In front of the seat of a reach truck, which faces the truck's left side, a small housing carries a steering wheel unit with a 22 mm threaded neck and a 70 mm base, at a height of 130 mm or so above a steel shelf. The shelf has M6 threads 236 mm apart, fore and aft, and a 40 mm cable hole 60 mm forward and 50 mm outward of their middle; the room is 280 mm long between a post and a bulkhead, and 219 mm wide. Drivers lean on it with up to 150 N in cold stores at −25 °C, it must have no sharp edges, and 200 a year are needed from a maker that won't pay for steel moulds.

For 200 a year, a one-sided mould and a heated sheet suit better than an injection tool. I choose vacuum-formed ABS with a 4 mm wall, trimmed and drilled afterwards.

The box measures 210 × 200 mm at its foot and is 130 mm high. Its sides lean in by 3° so that it comes off the mould. Upright corners of 50 mm and a top edge of 30 mm lessen the sheet's thinning there, and leave nothing sharp on the box itself. The formed box has about 1200 cm² of surface over a foot of 400 cm². Clamped 45 mm outside the foot, the sheet stretches to 1.9 times its area, so it must start about 8 mm thick to leave 4 mm on average.

Flanges 24 mm wide stand out only at front and rear, because the room across is short. Square corners there would miss the need for no sharp edges, so the four corners are rounded to 10 mm and the upper edges to 1 mm when the sheet is trimmed. The holes for the M6 screws measure 8 mm. The usual 6.6 mm would give the pair 0.6 mm of play, but from 20 °C to −25 °C the ABS shrinks 78 × 10⁻⁶ × 45 × 236 = 0.8 mm more than the steel shelf; 8 mm gives 2 mm. There is room for wide washers, which cover the holes. One 22.5 mm hole in the top takes the neck, and the 70 mm base spreads the driver's weight round it. How the ABS bears the 150 N at −25 °C has to be tested.

CAD program (CadQuery, mm):

```python
"""Dash."""

import cadquery as cq

CONSOLE_WALL = 4
DASH_SIZE = (210, 200, 130)
COVER_DRAFT = 3
COVER_FLANGE = 24
DASH_SCREWS = [(sx * (DASH_SIZE[0] / 2 + 13), 0) for sx in (-1, 1)]


def drafted(length, width, height, corner, edge):
    """The shape of a formed cover: drafted sides and a rounded top edge."""
    return (
        cq.Workplane("XY")
        .placeSketch(cq.Sketch().rect(length, width).vertices().fillet(corner))
        .extrude(height, taper=COVER_DRAFT)
        .faces(">Z")
        .edges()
        .fillet(edge)
    )


def dash_tool():
    length, width, high = DASH_SIZE
    return drafted(length - 2 * CONSOLE_WALL, width - 2 * CONSOLE_WALL, high - CONSOLE_WALL, 50 - CONSOLE_WALL, 30 - CONSOLE_WALL)


length, width, high = DASH_SIZE

# The flanges, with no sharp corner or upper edge
flanges = (
    cq.Workplane("XY")
    .rect(length + 2 * COVER_FLANGE, width)
    .extrude(CONSOLE_WALL)
    .edges("|Z")
    .fillet(10)
    .faces(">Z")
    .edges()
    .fillet(1)
)

screw_holes = cq.Workplane("XY").pushPoints(DASH_SCREWS).circle(8 / 2).extrude(CONSOLE_WALL)  # for M6, with room to shrink in the cold
top_hole = cq.Workplane("XY").workplane(offset=high - 10).circle(22.5 / 2).extrude(10)

result = (
    flanges
    .union(drafted(length, width, high, 50, 30))
    .cut(dash_tool())
    .cut(screw_holes)
    .cut(top_hole)
)
```
